- Ties the welded steel plinth of a large robot to a concrete floor.
- A vertical rib, 9.5 mm thick, stands across the foot and is welded to it; the rib can be notched to suit.
- Two M20 floor anchors, 120 mm apart parallel to the rib, 40 mm from the rib's mid-plane on its inner side. Their nuts are tightened from above.
- A thick bed plate covers everything beyond 118 mm from the foot's centre, measured along the rib, on one side.
- In the hardest stop the plinth pulls up with 28 kN on each foot.
- Indoors, painted with the plinth.
- 4,800 a year.

The pull bends the foot over the anchors, so thickness decides. The rib is too limber sideways to hold the foot flat, so the foot's inner edge, 95 − 40 = 55 mm beyond the anchors, presses on the floor. Bending is greatest at the anchor line: 28 kN × 40 mm = 1,120 N m. Less the two holes, the plate is 156 mm long there; 19.05 mm thick, it has a section modulus of 9,440 mm³, which gives 119 MPa. At 10 mm it would be 431 MPa, above the yield of S235. The edge presses with 1,120 N m / 55 mm = 20 kN, which adds to the pull: the anchors must hold 48 kN together, 24 kN each.

S235 welds to the rib without preheating. The foot is a flat laser-cut blank, 110 × 200 mm, with 8 mm corners and no machining. It reaches 95 mm inward of the rib's mid-plane, under the anchors, and only 15 mm outward, enough for a weld on that side. Half its length is 100 mm, so it ends 18 mm short of the bed plate. The 22 mm holes let an anchor stand 1 mm off its place in any direction.

The part in FreeCAD (millimetres):

```python
"""Plinth foot."""

import FreeCAD as App
import Part
from FreeCAD import Vector

PLINTH_FOOT_L = 200
PLINTH_FOOT_T = 19.05
FLOOR_ANCHORS = [(-40, -60), (-40, 60)]  # for M20 anchors, tightened from above

plate = Part.makeBox(110, PLINTH_FOOT_L, PLINTH_FOOT_T, Vector(-95, -PLINTH_FOOT_L / 2, 0))
plate = plate.makeFillet(8, [e for e in plate.Edges if e.BoundBox.ZLength > PLINTH_FOOT_T / 2])
holes = [Part.makeCylinder(22 / 2, PLINTH_FOOT_T + 2, Vector(x, y, -1)) for x, y in FLOOR_ANCHORS]

result = plate.cut(holes)
Part.show(result)
```
